- This part joins a tool gripper to the drawbar of a milling spindle. On release it also knocks the tool holder out of its taper and leads cleaning air to it.
- Stations run from the shaft's front end, with a holder clamped.
- Holder: its pull stud ends at 71.8 mm. Release moves the carrier 4.5 mm forward, and the last 0.6 mm must push the stud.
- Gripper: sleeve with a bore of 13.4 mm, an M15×1 female thread 12 mm long at its rear, and its end face at 142.4 mm.
- Drawbar: M8×1 male thread, 10 mm long, shoulder at 157 mm, with a 3 mm air hole.
- Shaft bore: 19.5 mm; the carrier slides in it and centres the drawbar's front.
- Loads: 2.7 kN of pull while clamped, up to 2.4 kN of push on a stuck holder.
- A million changes; 24,000 rpm; 1,500 a year.

Three jobs meet on one axis here: pulling the gripper, pushing the stud and passing air. One turned piece of 42CrMo4, hardened and ground, does all three.

A 10 mm pin reaches forward through the gripper. It ends at 75.7 mm when clamped, 3.9 mm behind the stud, so a 4.5 mm release stroke gives the 0.6 mm of knock-out. In the 13.4 mm gripper bore it leaves 1.7 mm all round. With its 4 mm air hole the pin has 66 mm² of section, so a stuck holder loads it with 2,400 / 66 = 36 MPa.

The M15×1 thread ends in a relief, so the gripper seats squarely on the shoulder. The thinnest section under pull lies in that relief, 13.4 mm outside and 7 mm inside: 2,700 / 102 = 26 MPa.

The rear body is 19.44 mm across and slides in the shaft with 0.03 mm a side. It holds the drawbar's M8×1 thread. Two flats, 17 mm across, take a spanner and keep the piece balanced.

CAD program (CadQuery, mm):

```python
"""Gripper carrier. Its pin knocks the holder out, and blows air into the taper.

The piece's Z runs rearward from the pin's tip. GRIPPER_Z, CARRIER_Z and BAR_Z are stations behind the shaft's
front end with no holder in; with a holder clamped, all three lie 3 mm further forward.
"""

from math import radians, tan
import cadquery as cq

SEAT_EDGE = 0.2  # broken edges; small, to leave the narrow shoulders their seats
GRIPPER_BORE = 19.5
STUD_SHOULDER, STUD_END, STUD_NECK, STUD_KNOB, STUD_SLOPE = 47.8 + 19, 47.8 + 24, 9, 13, tan(radians(15))  # pull stud DIN 69872 on an ISO 30 holder
STROKE = 7.5
CLAMPED = 3
KNOCK_OUT = 0.6
LIP_D = STUD_NECK + 0.8
LIP_T = 4
GRIPPER_L = 80
GRIPPER_Z = round(STUD_SHOULDER - LIP_T - (STUD_KNOB - LIP_D) / 2 * STUD_SLOPE + CLAMPED, 1)
CARRIER_Z = STUD_END - KNOCK_OUT + STROKE
BAR_Z = 160

SLIDING = GRIPPER_BORE - 0.06
GRIPPER_THREAD = (15, 1)
BAR_THREAD = (8, 1)
CARRIER_L, CARRIER_NECK = BAR_Z - CARRIER_Z, GRIPPER_Z + GRIPPER_L - CARRIER_Z
CARRIER_FLATS = (17, CARRIER_L - 7, CARRIER_L)

# (radius, z) round the half section, rearward along the outside first, with its square edges broken
outline = [
    (10 / 2 - SEAT_EDGE, 0),
    (10 / 2, SEAT_EDGE),
    (10 / 2, CARRIER_NECK - 10),
    (GRIPPER_THREAD[0] / 2 - SEAT_EDGE, CARRIER_NECK - 10),
    (GRIPPER_THREAD[0] / 2, CARRIER_NECK - 10 + SEAT_EDGE),
    (GRIPPER_THREAD[0] / 2, CARRIER_NECK - 2),
    (13.4 / 2, CARRIER_NECK - 2),
    (13.4 / 2, CARRIER_NECK),
    (SLIDING / 2 - SEAT_EDGE, CARRIER_NECK),
    (SLIDING / 2, CARRIER_NECK + SEAT_EDGE),
    (SLIDING / 2, CARRIER_L - SEAT_EDGE),
    (SLIDING / 2 - SEAT_EDGE, CARRIER_L),
    (BAR_THREAD[0] / 2 + SEAT_EDGE, CARRIER_L),
    (BAR_THREAD[0] / 2, CARRIER_L - SEAT_EDGE),
    (BAR_THREAD[0] / 2, CARRIER_L - 12),
    (7 / 2, CARRIER_L - 12),
    (7 / 2, CARRIER_L - 15),
    (4 / 2, CARRIER_L - 15),
    (4 / 2, SEAT_EDGE),
    (4 / 2 + SEAT_EDGE, 0),
]
piece = cq.Workplane("XZ").polyline(outline).close().revolve(360, (0, 0, 0), (0, 1, 0))

across, start, end = CARRIER_FLATS
flats = (
    cq.Workplane("XY", origin=(0, 0, start))
    .pushPoints([(across, 0), (-across, 0)])
    .rect(across, 2 * across)
    .extrude(end - start)
)

result = piece.cut(flats)
```
